Two 5 mm thick motor arms meet at the centre line of a quadcopter, and this part holds both roots down on the base plate. Four M3 screws come up from below, at 26.5 mm from the frame's centre and 18.5 mm either side, and at 35.5 mm and 10 mm either side. The second pair runs on into 6 mm standoffs that stand on this part; the first pair ends here and must tighten without a tool above. Part and standoffs, which come in whole millimetres, fill the 20 mm between arms and top plate. Thrust pulls each screw with about 80 N. Circuit boards fill the space up to 18 mm from the centre. 300 are needed a year.

One plate over both roots lets each arm's screws keep the clamp in place while the other arm is changed. It is routed from 2 mm phenolic laminate, so that stock 18 mm standoffs fill the remaining height.

The outer screws end in M3 broaching nuts, pressed into 4.2 mm holes from above. Their knurls stop them turning, so no spanner is needed over the boards, and the screws pull them down onto the plate. Such a nut wants 4.4 mm from its axis to any edge, and the outline gives it about 4.5 mm. A 0.3 mm lead-in starts the knurl squarely.

The inner holes are 3.1 mm, a close fit on the screws, and the standoffs bear on the plate round them. The edge toward the boards slopes back from its outer corners, about 21 mm from the frame's centre, to 31 mm on the centre line.

CAD program (build123d, mm):

```python
"""Front clamp."""

from build123d import *

CLAMP_T = 2.0
EDGE = 0.4  # chamfer round the plate's upper face
ROOT_HOLE = 3.1  # a close fit on the arm screws, in every layer
LEAD_IN = 0.3  # chamfer at the mouth of a bore
NUT_HOLE = 4.2
ROOT_OUTER, ROOT_INNER = (26.5, 18.5), (35.5, 10.0)  # the two screws of each arm
ROOT_BACK = 40.7
CLAMP_HALF = [(31, 0, 0), (31, 3.5, 2), (20.4, 19.3, 1.5), (23, 21.8, 1.5), (29.7, 25, 1.2), (38, 19, 3), (ROOT_BACK, 8, 2), (36, 4.3, 2), (36, 0, 0)]


def both(point):
    """A point of the right-hand side and its twin on the left."""
    return [(point[0], side * point[1]) for side in (1, -1)]


def whole(half):
    """The corners of an outline that is symmetric about the x axis."""
    corners = half + [(x, -y, r) for x, y, r in reversed(half) if y]
    return [(x, y, r) for x, y, r in corners if y or r]


def outline(corners):
    """A sketch through the corners (x, y, radius)."""
    with BuildSketch() as sketch:
        with BuildLine():
            FilletPolyline(*[corner[:2] for corner in corners], radius=[corner[2] for corner in corners], close=True)
        make_face()
    return sketch.sketch


def upper_rim(part):
    """The edges round a blank's upper face."""
    return part.edges().group_by(Axis.Z)[-1]


nut_at = ROOT_OUTER
post_at = ROOT_INNER

with BuildPart() as plate:
    extrude(outline(whole(CLAMP_HALF)), CLAMP_T)
    chamfer(upper_rim(plate), EDGE)
    with Locations(*[(x, y, CLAMP_T) for x, y in both(nut_at)]):
        CounterSinkHole(NUT_HOLE / 2, NUT_HOLE / 2 + LEAD_IN, counter_sink_angle=90)
    with Locations(*both(post_at)):
        Hole(ROOT_HOLE / 2)

result = plate.part
```
